- The floor of a small camera housing: it carries two stacked circuit boards and takes heat from two chips.
- Datum: x from the lens shoulder, y and z from the optical axis. The outer face lies at z = 14.5, and the housing is 29 mm wide and ends at x = 57.
- Front block: a slot 14 mm wide, 2 mm deep, x = 6.5 to 12, rounded 2.2 mm at its closed corners and 1.8 mm at its mouth; M2 threads at x = 9.4, y ±3.8.
- Rear panel: lugs under z = 12.5, M2 threads at x = 53, y ±9.3.
- Lower board: 1.2 mm thick, face at z = 6.9, fixed by M2 studs at x = 21.7 and 45.3, y ±10.5. Its holes are 3.3 mm at x = 21.7, y = 10.5 and x = 45.3, y = -10.5, and 2.2 mm at the other two. Its ground meets the housing at these four points.
- Chips: 11 mm square, top at z = 8.1, x = 31, 0.8 W; 7 mm square, top at z = 7.75, x = 42.2, 0.6 W. Soft pads 1 and 1.5 mm thick go between.
- Mounting plate: one M3 screw at x = 32.5, y = 0, reaching 3 mm in.
- A plug pushes the upper board (z = 1.1) forward with 50 N, through the same four studs.
- Cover legs end at z = 9.3. Air to 45 °C. 1,000 a year.

Heat and earthing call for solid metal, so the base is milled from aluminium 6061-T6 and anodised, with posts and contact faces left bare.

The floor is 2 mm thick. A pedestal rises to z = 8.9 under both chips and leaves gaps of 0.8 and 1.15 mm, which squeeze the pads by about a fifth. It also gives the M3 screw its depth: the hole needs about 5 mm, and the pedestal makes the metal 5.6 mm thick there.

Four 4.2 mm posts carry the board. Two diagonal ones end in 3.2 mm pilots that place it, so the studs need not. The plug's 50 N gives each post 12.5 N on an 8.4 mm arm: 105 N mm / 6.9 mm³ = 15 MPa.

Rails 1.5 mm wide run along both sides up to the cover's legs and swell inward to meet the posts. The front narrows to a 13.9 mm tongue, which leaves 0.05 mm each side in the slot.

CAD program (FreeCAD, mm):

```python
"""Base."""

import math
import FreeCAD as App
import Part
from FreeCAD import Vector

LEAD = 0.3
SIDE = 29
CAMERA_L = 57
HALF = SIDE / 2
COVER_FROM, COVER_TO, RAIL_Z = 6.5, 55, 9.5  # the cover ends on the base's rails
CLEAR = {1.6: 1.8, 2: 2.2, 2.5: 2.7, 3: 3.4}  # clearance holes
SUNK_D = 4.5  # countersink for ISO 10642 M2
PLATE_X = 4.5
MID_SCREW_X = 28


def both_sides(corners):
    """An outline from its corners (u, v, radius) on the +v side."""
    return corners + [(u, -v, r) for u, v, r in reversed(corners)]


BLOCK_END, FLOOR_Z = 12, 12.5
BOSS_D = 4.6
TONGUE_W, TONGUE_CORNER, TONGUE_SCREW_X, TONGUE_SCREW_Y = 14, 2.2, 9.4, 3.8
BOARD_X = 19
BOARD_SCREW_X, BOARD_SCREW_Y = (2.7, 26.3), 10.5  # from the boards' front edge
BOARD_SCREWS = [(x, s * BOARD_SCREW_Y) for x in BOARD_SCREW_X for s in (1, -1)]
PILOTS = [BOARD_SCREWS[0], BOARD_SCREWS[3]]
PILOT_D = 3.2
PILOT_L = 1
SEAT_Z = 6.9
FPGA_AT = (12, 0)
PHY_AT = (23.2, 0)
FPGA_PAD = (11, 11, 1)
PHY_PAD = (6.5, 6.5, 1.5)
RAIL_T, PEDESTAL_Z, POST_D = 1.5, 8.9, 4.2
# blind holes: d, pitch, depth of full thread
BOARD_TAP, PILOT_TAP, MID_TAP = (2, 0.4, 4.3), (2, 0.4, 4.3 + PILOT_L), (3, 0.5, 3.8)
PILOT_Z = SEAT_Z - PILOT_L
PANEL_SCREW_X, PANEL_SCREW_Y = 53, 9.3
SUNK_SCREWS = [(x, s * y) for x, y in ((TONGUE_SCREW_X, TONGUE_SCREW_Y), (PANEL_SCREW_X, PANEL_SCREW_Y)) for s in (1, -1)]
BASE_OUTLINE = both_sides([
    (COVER_FROM + 0.1, (TONGUE_W - 0.1) / 2, TONGUE_CORNER), (BLOCK_END, (TONGUE_W - 0.1) / 2, 1.6),
    (BLOCK_END, HALF, 0), (CAMERA_L, HALF, LEAD)])
FPGA_LAND, PHY_LAND = FPGA_PAD[0] / 2 + 0.5, PHY_PAD[0] / 2
PEDESTAL = both_sides([(BOARD_X + FPGA_AT[0] - FPGA_LAND, FPGA_LAND, 1), (BOARD_X + FPGA_AT[0] + FPGA_LAND, FPGA_LAND, 1),
                       (BOARD_X + FPGA_AT[0] + FPGA_LAND, PHY_LAND, 1.6), (BOARD_X + PHY_AT[0] + PHY_LAND, PHY_LAND, 1)])
RAIL_Y, LUG_Y = HALF - RAIL_T, BOARD_SCREW_Y - BOSS_D / 2
RAIL = [(BLOCK_END, HALF, 0), (BLOCK_END, RAIL_Y, 0),
        *[corner for x in BOARD_SCREW_X for a, b in [(BOARD_X + x - BOSS_D / 2, BOARD_X + x + BOSS_D / 2)]
          for corner in ((a, RAIL_Y, 1.6), (a, LUG_Y, 1), (b, LUG_Y, 1), (b, RAIL_Y, 1.6))],
        (COVER_TO, RAIL_Y, 0), (COVER_TO, HALF, 0)]
UP, DOWN = Vector(0, 0, 1), Vector(0, 0, -1)


def outline(corners, z):
    """A face at height z from square corners (u, v, radius)."""
    points = [Vector(u, v, z) for u, v, _ in corners]
    bends = []
    for i, (_, _, radius) in enumerate(corners):
        at = points[i]
        if radius:
            back = (points[i - 1] - at).normalize()
            ahead = (points[(i + 1) % len(points)] - at).normalize()
            middle = at + (back + ahead) * (radius * (1 - math.sqrt(0.5)))
            bends.append((at + back * radius, middle, at + ahead * radius))
        else:
            bends.append((at,))
    edges = []
    for i, bend in enumerate(bends):
        if len(bend) == 3:
            edges.append(Part.Arc(*bend).toShape())
        edges.append(Part.LineSegment(bend[-1], bends[(i + 1) % len(bends)][0]).toShape())
    return Part.Face(Part.Wire(edges))


def mirrored(corners, u=1, v=1):
    return [(a * u, b * v, r) for a, b, r in corners]


def core_depth(hole):
    """How deep the tap drill's full diameter goes."""
    _, pitch, depth = hole
    return depth + 1.6 * pitch


def tapped_hole(hole, at, way):
    """A blind tapped hole that runs from a point along way, with the point of a 140 degree drill."""
    d, pitch, depth = hole
    core, deep = d - pitch, core_depth(hole)
    thread = Part.makeCylinder(d / 2, depth, at, way)
    drill = Part.makeCylinder(core / 2, deep - depth, at + way * depth, way)
    point = Part.makeCone(core / 2, 0, core / 2 * math.tan(math.radians(20)), at + way * deep, way)
    return thread.multiFuse([drill, point])


base = outline(BASE_OUTLINE, FLOOR_Z).extrude(Vector(0, 0, HALF - FLOOR_Z))
parts = [outline(mirrored(RAIL, v=s), RAIL_Z).extrude(Vector(0, 0, FLOOR_Z - RAIL_Z)) for s in (1, -1)]
parts.append(outline(PEDESTAL, PEDESTAL_Z).extrude(Vector(0, 0, FLOOR_Z - PEDESTAL_Z)))
for x, y in BOARD_SCREWS:
    parts.append(Part.makeCylinder(POST_D / 2, RAIL_Z - SEAT_Z, Vector(BOARD_X + x, y, SEAT_Z)))
for x, y in PILOTS:
    parts.append(Part.makeCylinder(PILOT_D / 2, PILOT_L, Vector(BOARD_X + x, y, PILOT_Z)))
base = base.multiFuse(parts).removeSplitter()
base = base.makeChamfer(LEAD, [e for e in base.Edges if abs(e.CenterOfMass.z - PILOT_Z) < 0.01])

for x, y in SUNK_SCREWS:
    top = Vector(x, y, HALF)
    base = base.cut(Part.makeCylinder(CLEAR[2] / 2, HALF - FLOOR_Z, top, DOWN))
    base = base.cut(Part.makeCone(SUNK_D / 2, CLEAR[2] / 2, (SUNK_D - CLEAR[2]) / 2, top, DOWN))

holes = [(BOARD_TAP, Vector(BOARD_X + x, y, SEAT_Z), UP) for x, y in BOARD_SCREWS if (x, y) not in PILOTS]
holes += [(PILOT_TAP, Vector(BOARD_X + x, y, PILOT_Z), UP) for x, y in PILOTS]
for hole, at, way in holes + [(MID_TAP, Vector(PLATE_X + MID_SCREW_X, 0, HALF), DOWN)]:
    base = base.cut(tapped_hole(hole, at, way))

result = base
Part.show(result)
```
